- Levels a gantry's foot on an uneven floor; the floor anchor then passes through it.
- Datum: top of the steel sole plate, on which it stands.
- The foot plate lies from 10 to 41.75 mm above the datum and has an M36 x 1.5 thread. On a low floor it must rise 8 mm more.
- An 18 mm thick lock nut sits on the foot plate.
- After levelling, a 28 mm drill goes down through the part into the floor.
- An M24 stud then stands in the hole, up to 132 mm above the datum. Its 44 mm washer, 4 mm thick, and 21.5 mm nut bear on the part's top.
- Load: 30 kN from the anchor, plus up to 19 kN from weight and braking.
- It must turn with a spanner under load.
- 96 a year.

Because the drill must pass, the bore is 28.5 mm and the part becomes a tube with a thread outside. The fine pitch makes that possible: M36 x 1.5 leaves a wall of 2.8 mm under the thread, where the coarse M36 would leave 1.3 mm.

The stress is highest in the thread's core below the foot plate, where all the loads add up. There 49 kN on about 279 mm² gives 176 MPa, which C45 can take.

Foot and lock nut reach 59.75 mm, or 67.75 mm on a low floor. The thread ends at 78 mm, below a 4 mm relief under the head, so 10 mm of adjustment is left with the lock nut fully on its thread. The total length of 96 mm plus washer and nut comes to 121.5 mm, and the stud still shows 10 mm.

The sleeve is turned from bar, and a hexagon 50 mm across flats is milled on the 14 mm head. That is wide enough to seat the whole washer.

The model, in CadQuery:

```python
"""Anchor sleeve."""

from math import cos, pi
import cadquery as cq

LEAD_IN = 0.5
SLEEVE_THREAD, SLEEVE_L, SLEEVE_BORE, SLEEVE_D, SLEEVE_AF, SLEEVE_HEAD = 36, 96, 28.5, 57.15, 50, 14  # a hollow levelling screw that passes the anchor's 28 mm drill

head_z = SLEEVE_L - SLEEVE_HEAD
thread_r, relief_r, head_r, bore_r = SLEEVE_THREAD / 2, (SLEEVE_THREAD - 2.2) / 2, SLEEVE_D / 2, SLEEVE_BORE / 2

# (radius, z) with a lead-in chamfer on each end and each shoulder that stands out
half_section = [
    (thread_r - LEAD_IN, 0),
    (thread_r, LEAD_IN),
    (thread_r, head_z - 4 - LEAD_IN),
    (thread_r - LEAD_IN, head_z - 4),
    (relief_r, head_z - 4),
    (relief_r, head_z),
    (head_r - LEAD_IN, head_z),
    (head_r, head_z + LEAD_IN),
    (head_r, SLEEVE_L - LEAD_IN),
    (head_r - LEAD_IN, SLEEVE_L),
    (bore_r + LEAD_IN, SLEEVE_L),
    (bore_r, SLEEVE_L - LEAD_IN),
    (bore_r, LEAD_IN),
    (bore_r + LEAD_IN, 0),
]

# the hexagon has corners on the y axis and flats across x
flats = (
    cq.Workplane(cq.Plane(origin=(0, 0, head_z), xDir=(0, 1, 0), normal=(0, 0, 1)))
    .circle(SLEEVE_D)
    .polygon(6, SLEEVE_AF / cos(pi / 6))
    .extrude(SLEEVE_HEAD)
)

result = (
    cq.Workplane("XZ")
    .polyline(half_section)
    .close()
    .revolve(360, (0, 0), (0, 1))
    .cut(flats)
)
```
